We need the rail that closes the cabinet frame above and below its two doors: two per cabinet, 400 a year. It joins two 40 mm square steel posts whose facing sides are 1,120 mm apart.

Measure from mid-length and from the outer face. On the side toward the doors, an M5 pivot screw goes in at ±542 mm, 10 mm in from the outer face. The M5 screws of a magnetic catch go in at ±25 mm, 30 mm in. Each door weighs about 4 kg.

The upper rail also carries the ends of two girders under the robot, 75 mm either side of the middle; 400 N downward on each is the worst case for bending. One piece should serve in both places. Indoor use.

The posts set the length and suggest the section, so I saw a 1,120 mm piece of 40 x 40 mm S235 tube. It welds flush to them without end plates.

A 2.5 mm wall is enough. Two loads of 400 N, each 485 mm from its post, bend the rail with 194 N m. That is about 52 MPa where a catch hole weakens the lower face.

M5 screws would find only three threads in that wall. The four holes are therefore 7 mm, for blind rivet nuts. They go through one wall only and lie symmetrically about mid-length, so the same rail turns over to serve above or below the doors.

The model, in FreeCAD:

```python
"""Door rail. The origin is on the tube's axis at mid-length; the outer face is y = -20, and the side toward the doors is z = 20."""

import FreeCAD as App
import Part
from FreeCAD import Vector

DOWN = Vector(0, 0, -1)

CAB_D = 1200
TUBE = 40
TUBE_WALL = 2.5
TUBE_R = 4
OPEN_D = CAB_D - 2 * TUBE
PANEL_GAP = 2
RIVET_NUT_D = 7
DOOR_FOLD = 22
PIVOT_IN = 10
PIVOT_EDGE = 16
CATCH_W = 16
CATCH_SPAN = 50
PIVOT_X = OPEN_D / 2 - PANEL_GAP - PIVOT_EDGE
CATCH_Y = DOOR_FOLD + CATCH_W / 2 - TUBE / 2
PIVOT_HOLES = [Vector(s * PIVOT_X, PIVOT_IN - TUBE / 2, TUBE / 2) for s in (-1, 1)]
CATCH_SEATS = [Vector(s * CATCH_SPAN / 2, CATCH_Y, TUBE / 2) for s in (-1, 1)]


def rounded_bar(length, width, r):
    """A square bar along x, centred on the origin, with its long edges rounded."""
    bar = Part.makeBox(length, width, width, Vector(-length / 2, -width / 2, -width / 2))
    long_edges = [e for e in bar.Edges if abs(e.CenterOfMass.x) < 0.001]
    return bar.makeFillet(r, long_edges)


def tube(length, wall=TUBE_WALL, r=TUBE_R):
    return rounded_bar(length, TUBE, r).cut(rounded_bar(length, TUBE - 2 * wall, r - wall))


def drilled_tube(length, *holes):
    drills = [Part.makeCylinder(RIVET_NUT_D / 2, TUBE_WALL, p, DOWN) for group in holes for p in group]
    return tube(length).cut(drills)


result = drilled_tube(OPEN_D, PIVOT_HOLES, CATCH_SEATS)
Part.show(result)
```
